- Closes a one-litre food box, holds its seal and carries its four latches. Wet, acid and salty use; machine washed.
- Datum: box centre; z = 0 is the body's sealing land, with the lid closed.
- Body: a raised rim, 160 x 127 mm with 24 mm corners, above a ledge at z = −4.4 that runs out to 168 x 135 mm. The lid centres itself on the rim and stops on the ledge after 0.1 mm of further travel.
- Seal: a removable rubber band, 161.4 x 128.4 mm outside, 4.9 mm wide and 6.5 mm high, gripped at its sides and pressed to 5.2 mm.
- Latch pivots, one per side: two feet each, 4.7 mm high, ending 39.5 mm from mid-side. They sit against flat faces 81.0 and 64.5 mm from the centre, with their lower ends at z = −2.0, and are pulled down with 70 N a pivot.
- Three full boxes (45 N, bases 144 x 111 mm) stand on top and must not slide off.
- At most 140 g; 200,000 needed yearly.

The lid is drawn from 0.5 mm 304 sheet and weighs about 120 g. At 0.6 mm it would pass 140 g.

Its border is an inverted channel, 4.5 mm wide, so the rubber is wedged by 0.2 mm a side and can still be pulled out. The channel's outer wall runs on down as the skirt. It clears the body's rim by 0.5 mm a side and offers the flat faces for the latch feet, which can be spot welded without a hole.

The lid is 10 mm high. Its edge turns out and rolls up, 2.5 mm across. The underside is the stop on the ledge, and the top is a seat that sets the height of the feet.

The middle lies 5 mm below the border, with a panel raised by 2.5 mm. The panel stiffens the sheet and carries the upper box, while the border stands 2.5 mm higher and keeps it from sliding off. The 45 N bends the field round the panel to about 59 MPa.

The model, in CadQuery:

```python
"""Lid, with its top at z = 0, which is 5.7 above the body's sealing land when closed."""

import math

import cadquery as cq

LENGTH = 168
WIDTH = 135
CORNER = 28
SHEET = 0.5
LEDGE = 4
BEND, ROLL = 1, 2.5  # inside radius of the rims' bends; diameter of their rolled edges
LID_ROLL_TURN = 275
CORE_L, CORE_W = LENGTH - 2 * CORNER, WIDTH - 2 * CORNER
LAND_R = CORNER - LEDGE
LID_HIGH, BORDER, FIELD_DROP, LID_EDGE = 10, 5.5, 5, 2.6
LID_PLAY = 0.5  # round the land, which the skirt overlaps by 3 before the gasket is squeezed
PANEL_L, PANEL_W, PANEL_CORNER = 106, 71, 5
PANEL_HIGH, PANEL_SLOPE, PANEL_FILLET = 2.5, 3.5, 2
SKIRT_R = LAND_R + LID_PLAY + SHEET
CHANNEL_R = SKIRT_R - BORDER + SHEET


def plan(r, core_l=CORE_L, core_w=CORE_W):
    """The outline at radius r from the corner centres."""
    return (
        cq.Workplane("XY")
        .moveTo(core_l / 2 + r, 0)
        .vLineTo(core_w / 2)
        .tangentArcPoint((-r, r))
        .hLine(-core_l)
        .tangentArcPoint((-r, -r))
        .vLine(-core_w)
        .tangentArcPoint((r, -r))
        .hLine(core_l)
        .tangentArcPoint((r, r))
        .close()
    )


half = SHEET / 2
field_z, edge_z = -FIELD_DROP - half, half - LID_HIGH
flat_r, panel_z = CHANNEL_R - 3 * BEND, field_z + PANEL_HIGH
core = PANEL_L - 2 * PANEL_CORNER, PANEL_W - 2 * PANEL_CORNER
top_r, foot_r = PANEL_CORNER - PANEL_FILLET, PANEL_CORNER + PANEL_SLOPE + PANEL_FILLET

# raised panel
panel = plan(top_r, *core).extrude(half, both=True).translate((0, 0, panel_z))

# sunken field
field = (
    plan(flat_r).extrude(half, both=True)
    .cut(plan(foot_r, *core).extrude(SHEET, both=True))
    .translate((0, 0, field_z))
)

# slope between them, with a bend at its top and at its foot
angle = math.atan2(PANEL_HIGH, PANEL_SLOPE)
setback = PANEL_FILLET * math.tan(angle / 2)
top_x, foot_x = PANEL_CORNER - setback, PANEL_CORNER + PANEL_SLOPE + setback
tight, wide = PANEL_FILLET - half, PANEL_FILLET + half


def top_bend(r):
    """Where the top bend of radius r meets the slope."""
    return top_x + r * math.sin(angle), panel_z - PANEL_FILLET + r * math.cos(angle)


def foot_bend(r):
    """Where the foot bend of radius r meets the slope."""
    return foot_x - r * math.sin(angle), field_z + PANEL_FILLET - r * math.cos(angle)


slope = (
    cq.Workplane("XZ", origin=(core[0] / 2, 0, 0))
    .moveTo(top_r, panel_z + half)
    .hLineTo(top_x)
    .tangentArcPoint(top_bend(wide), relative=False)
    .lineTo(*foot_bend(tight))
    .tangentArcPoint((foot_x, field_z + half), relative=False)
    .hLineTo(foot_r)
    .vLine(-SHEET)
    .hLineTo(foot_x)
    .lineTo(foot_x, field_z - half) if False else
    cq.Workplane("XZ", origin=(core[0] / 2, 0, 0))
    .moveTo(top_r, panel_z + half)
    .hLineTo(top_x)
    .tangentArcPoint(top_bend(wide), relative=False)
    .lineTo(*foot_bend(tight))
    .tangentArcPoint((foot_x, field_z + half), relative=False)
    .hLineTo(foot_r)
    .vLine(-SHEET)
    .hLineTo(foot_x)
    .tangentArcPoint(foot_bend(wide), relative=False)
    .lineTo(*top_bend(tight))
    .tangentArcPoint((top_x, panel_z - half), relative=False)
    .hLineTo(top_r)
    .close()
    .sweep(plan(top_r, *core))
)

# border: a channel from below, whose skirt ends in a roll
outer = BEND + SHEET
roll_x, roll_z = SKIRT_R + LID_EDGE - ROLL / 2, edge_z + (ROLL - SHEET) / 2


def roll_point(r, turn):
    """The point of the roll at radius r, after a turn in degrees from its lowest point."""
    a = math.radians(turn - 90)
    return roll_x + r * math.cos(a), roll_z + r * math.sin(a)


border = (
    cq.Workplane("XZ", origin=(CORE_L / 2, 0, 0))
    .moveTo(flat_r, field_z + half)
    .hLineTo(CHANNEL_R - SHEET - BEND)
    .tangentArcPoint((BEND, BEND))
    .vLineTo(-outer)
    .tangentArcPoint((outer, outer))
    .hLineTo(SKIRT_R - outer)
    .tangentArcPoint((outer, -outer))
    .vLineTo(edge_z + half + BEND)
    .tangentArcPoint((BEND, -BEND))
    .hLineTo(roll_x)
    .threePointArc(roll_point(ROLL / 2 - SHEET, LID_ROLL_TURN / 2), roll_point(ROLL / 2 - SHEET, LID_ROLL_TURN))
    .lineTo(*roll_point(ROLL / 2, LID_ROLL_TURN))
    .threePointArc(roll_point(ROLL / 2, LID_ROLL_TURN / 2), roll_point(ROLL / 2, 0))
    .hLineTo(SKIRT_R + BEND)
    .tangentArcPoint((-outer, outer))
    .vLineTo(-outer)
    .tangentArcPoint((-BEND, BEND))
    .hLineTo(CHANNEL_R + BEND)
    .tangentArcPoint((-BEND, -BEND))
    .vLineTo(field_z - half + outer)
    .tangentArcPoint((-outer, -outer))
    .hLineTo(flat_r)
    .close()
    .sweep(plan(flat_r))
)

result = panel.union(slope).union(field).union(border)
```
